This is the see-through cover of a pipette tip box. Datum: rim's landing plane, box centre, front at -y.

The base's lip is 127.5 x 88 mm outside with R3 corners and stands 1.5 mm high, 2.6 mm at mid-ends. The flange round it measures 130.1 x 90.6, and is cut back to the lip between the cheeks of each hinge. Tip mouths reach z 30 over 108 x 72 mm; overturned, tips may rise 5 mm. Finger tabs reach x ±61.4, z 12.

Two 3 mm pins, 18 mm between cheeks, lie at x ±36, y 47, z -1.5; 2.5 mm stop bars below them at y 51.3, z -9.6. The lid must open 100° or more, rest there, and stay on under 5 N at its edge.

A 4 mm wide catch, front centre, reaches y -48.3; underside z -3.35, bead 0.4 mm lower at y -47.3. One thumb must work it, 10 N at most.

Autoclaved at 121 °C; 300,000 a year.

Users look through it and autoclave it, so clear PP, injection moulded with 1.2 mm walls. At 34 mm high it leaves 2.8 mm over the tips, too little for one to jump out. The rim is stepped to pass over the lip with 0.25 mm of play, and gussets tie the walls to the roof.

Separate hinge clips or a separate latch would add hand work, so both are moulded on. Forks with 3.2 mm slots straddle each pin, and a hook on a springy bridge narrows the way in to 2.5 mm. Open at 117 degrees, the forks' backs lie on the stop bars. A knock then presses the pins mainly across the slots, and only its own 5 N pulls along them.

The latch is a 24 mm wide flap, moulded flat and joined by two films 0.3 mm thick. Folded down, its window goes round the catch and snaps behind the bead.

CAD program (build123d, mm):

```python
"""Lid."""

from math import radians, tan
from build123d import *

WALL, PLAY = 1.2, 0.25
BOX_L = 127.5
BOX_W = 88
CORNER = 3
FLANGE = 1.3
FLANGE_Z = 77
SEAT_Z = 78.5
FRONT = -BOX_W / 2 - FLANGE
HINGE_Y = 47
HINGE_Z = FLANGE_Z
HINGE_XS = (-36, 36)
PIN_L = 18
FORK_T, FORK_GAP, FORK_DROP, FORK_OUT, FORK_H = 2, 3.2, 2.2, 4, 18  # two forks straddle each pin
BRIDGE_T, HOOK_W, HOOK_GAP, HOOK_Z = 1.2, 5, 2.5, 1.5  # a springy bridge between them hooks under the pin
STOP_ARM = 7.5
LID_H, LID_DRAFT, BAND_H, STEP_H, ROOF_R = 34, 1, 3.8, 2.8, 1.5
GUSSET_XS, GUSSET_YS, GUSSET_OUT, GUSSET_Z, GUSSET_T = (-48.5, -19.5, 19.5, 48.5), (-19.5, 19.5), 4.5, 4, (0.7, 1.25)
RING_X, RING_Y, RING_D, RING_W, RING_H, GATE_D = 52, 33, 4.4, 0.8, 0.5, 2.8
FLAP_W, FLAP_L, FLAP_R, WINDOW_W, WINDOW_L = 24, 11, 2, 17, 5
FILM_T = 0.3
FILM_L = 2
FILM_Z = 0.75
FILM_R = 0.3
PIVOT_Y = FRONT - FILM_L / 2
LUG_OUT, LUG_Z, LUG_H = 2.5, 1.4, 1.6
CATCH_W = 4
CENTER, MIN, MAX = Align.CENTER, Align.MIN, Align.MAX


def lean(height, angle=1):
    return height * tan(radians(angle))


def outline(inset=0, mode=Mode.ADD):
    """The box's plan at its rim."""
    return RectangleRounded(BOX_L - 2 * inset, BOX_W - 2 * inset, CORNER - inset, mode=mode)


def tapered(inset, z0, z1, draft, radius):
    """The box's plan at z0, drawn in by the draft on its way to z1."""
    with BuildPart() as body:
        for z, back in ((z0, inset), (z1, inset + lean(abs(z1 - z0), draft))):
            with BuildSketch(Plane.XY.offset(z)):
                RectangleRounded(BOX_L - 2 * back, BOX_W - 2 * back, radius)
        loft(ruled=True)
    return body.part


def fin(root, end, root_size, end_size):
    """A tapering rib between two level rectangles."""
    with BuildPart() as rib:
        for at, size in ((root, root_size), (end, end_size)):
            with BuildSketch(Plane(origin=at)):
                Rectangle(*size)
        loft(ruled=True)
    return rib.part


def knuckle():
    """The lid's half of a hinge, about its pin. The forks' backs stop the open lid, and so press the pin across the forks, not out of them."""
    r, half, rim = HINGE_Y - BOX_W / 2 - PLAY, FORK_GAP / 2, SEAT_Z - HINGE_Z
    outer, inner, draft = PIN_L / 2 - PLAY, PIN_L / 2 - PLAY - FORK_T, lean(FORK_H - rim, 0.6)
    with BuildPart() as hinge:
        with BuildSketch(Plane.YZ) as fork:
            Polygon((-r, 0), (half, -FORK_DROP), (FORK_OUT, -FORK_DROP / 2), (FORK_OUT + lean(STOP_ARM - rim, 0.5), rim),
                    (FORK_OUT - lean(r, 0.5), STOP_ARM + r), (-r - 1, FORK_H), (-r - 1, rim), (-r, rim), align=None)
            fillet(fork.vertices().filter_by_position(Axis.Y, STOP_ARM, FORK_H - 1), r)
            Circle(r)
            Circle(half, mode=Mode.SUBTRACT)
            Rectangle(FORK_GAP, r, align=(CENTER, MAX), mode=Mode.SUBTRACT)
        extrude(amount=PIN_L, both=True)
        with BuildSketch(Plane.XZ.offset(-FORK_H)):
            Polygon((inner, -r), (outer, -r), (outer, rim), (outer - draft, FORK_H), (inner + draft, FORK_H), (inner, rim), align=None)
            mirror(about=Plane.YZ)
        extrude(amount=2 * FORK_H, mode=Mode.INTERSECT)

        # Bridge, and the hook in its middle, which has a ramp each way
        with BuildSketch(Plane.YZ):
            Polygon((half, -FORK_DROP), (half + BRIDGE_T, BRIDGE_T / 2 - FORK_DROP), (half + BRIDGE_T, rim), (half, rim), align=None)
        extrude(amount=inner, both=True)
        with BuildSketch(Plane.YZ):
            Polygon((half, -FORK_DROP), (half, FORK_DROP - 2 * HOOK_Z), (HOOK_GAP - half, -HOOK_Z), align=None)
        extrude(amount=HOOK_W / 2, both=True)
    return hinge.part


ceiling, hinge = LID_H - WALL, knuckle()
with BuildPart() as lid:
    add(tapered(0, BAND_H, LID_H, LID_DRAFT, CORNER))
    fillet(lid.edges().group_by(Axis.Z)[-1], ROOF_R)

    # Hinge knuckles
    with Locations([(x, HINGE_Y, HINGE_Z - SEAT_Z) for x in HINGE_XS]):
        add(hinge)

    # Thick rim, stepped to go over the base's lip
    with BuildSketch():
        outline(-FLANGE)
    extrude(amount=LUG_Z)
    add(tapered(-FLANGE, LUG_Z, BAND_H, LID_DRAFT, CORNER + FLANGE))
    with BuildSketch():
        outline(-PLAY)
    extrude(amount=STEP_H, mode=Mode.SUBTRACT)
    room = tapered(WALL - 0.05, STEP_H, ceiling, LID_DRAFT, CORNER - WALL)
    add(room.fillet(0.5, room.edges().group_by(Axis.Z)[-1]), mode=Mode.SUBTRACT)

    # Gussets between walls and roof
    for turn, places, half in ((0, GUSSET_XS, BOX_W / 2), (90, GUSSET_YS, BOX_L / 2)):
        low, high = [half - WALL - lean(z - BAND_H, LID_DRAFT) + 0.3 for z in (GUSSET_Z, ceiling)]
        for x in places:
            gusset = fin((x, high - GUSSET_OUT / 2, ceiling), (x, low - 0.1, GUSSET_Z), (GUSSET_T[1], GUSSET_OUT), (GUSSET_T[0], 0.2))
            with Locations(Rot(Z=turn), Rot(Z=turn + 180)):
                add(gusset)

    # Rings near the roof's corners and under the gate
    with BuildSketch(Plane.XY.offset(ceiling)):
        for places, d in ((GridLocations(2 * RING_X, 2 * RING_Y, 2, 2), RING_D), (Locations((0, 0)), GATE_D)):
            with places:
                Circle(d / 2)
                Circle(d / 2 - RING_W, mode=Mode.SUBTRACT)
    extrude(amount=-RING_H)

    # Latch flap, moulded flat on two film hinges, and the thumb lug in its window
    with BuildSketch() as flap:
        with Locations((0, FRONT)):
            Rectangle(FLAP_W, FLAP_L, align=(CENTER, MAX))
            fillet(flap.vertices().group_by(Axis.Y)[0], FLAP_R)
            Rectangle(WINDOW_W, WINDOW_L, align=(CENTER, MAX), mode=Mode.SUBTRACT)
    extrude(amount=WALL)
    with BuildSketch(Plane.YZ), Locations((PIVOT_Y, FILM_Z)), GridLocations(0, WALL + FILM_T, 1, 2):
        RectangleRounded(FILM_L, WALL, FILM_R)
    extrude(amount=FLAP_W / 2, both=True, mode=Mode.SUBTRACT)
    with Locations((0, FRONT - LUG_OUT, LUG_Z)):
        Box(CATCH_W, LUG_OUT + FLANGE / 2, LUG_H, align=(CENTER, MIN, MIN))

result = lid.part
```
